A satellite receiver, 68 mm across, sits in a 69 mm well on top of a drone, and rainwater stands in that well before it drains. The 0.8 mm gap between receiver and floor must be sealed round two M3 screws, 22 mm to each side of the centre, and an 8 mm lead hole 22 mm aft of it. It stays outdoors in sun and rain, and the screws alone press it.

Water must not reach three holes, and a single flat disc seals all of them at once. It is soft closed-cell EPDM sponge, which stands sun and weather, cut by laser from 1 mm sheet; the outline needs no die.

In the 0.8 mm gap the sponge is squeezed by a fifth, and solid EPDM would be too stiff for that. At a modulus of about 3 MPa the disc's 3150 mm² would take at least 0.2 × 3 × 3150 = 1900 N, which would bend the receiver's case, and the disc would have to spread to about 71 mm in a 69 mm well. The sponge gives way in its own cells: at 0.035 MPa it takes about 110 N, or 55 N a screw. The screws are turned only until the gap is 0.8 mm. The disc is 64 mm across, 2 mm inside the receiver's edge all round, which keeps the sponge clear of the wall. At least 6 mm of rubber remain between the lead hole and the rim. The screw holes are 3.4 mm, so the screws also keep the disc in place.

The model, in build123d:

```python
"""Receiver gasket."""

from build123d import *

CLEAR = {2.5: 2.9, 3: 3.4, 4: 4.5, 5: 5.5}
GNSS_D = 68
GNSS_SCREWS = [(22, 0), (-22, 0)]
LEAD_HOLE = 8
GNSS_HOLES = {CLEAR[3]: GNSS_SCREWS, LEAD_HOLE: [(0, 22)]}
SEAL_T = 1  # soft closed-cell EPDM sponge, squeezed to 0.8; solid rubber is too stiff


def pierce(holes):
    """Round holes in the sketch: {diameter: places}."""
    for d, places in holes.items():
        with Locations(*places):
            Circle(d / 2, mode=Mode.SUBTRACT)


with BuildPart() as gasket:
    with BuildSketch():
        Circle(GNSS_D / 2 - 2)
        pierce(GNSS_HOLES)
    extrude(amount=SEAL_T)

result = gasket.part
```
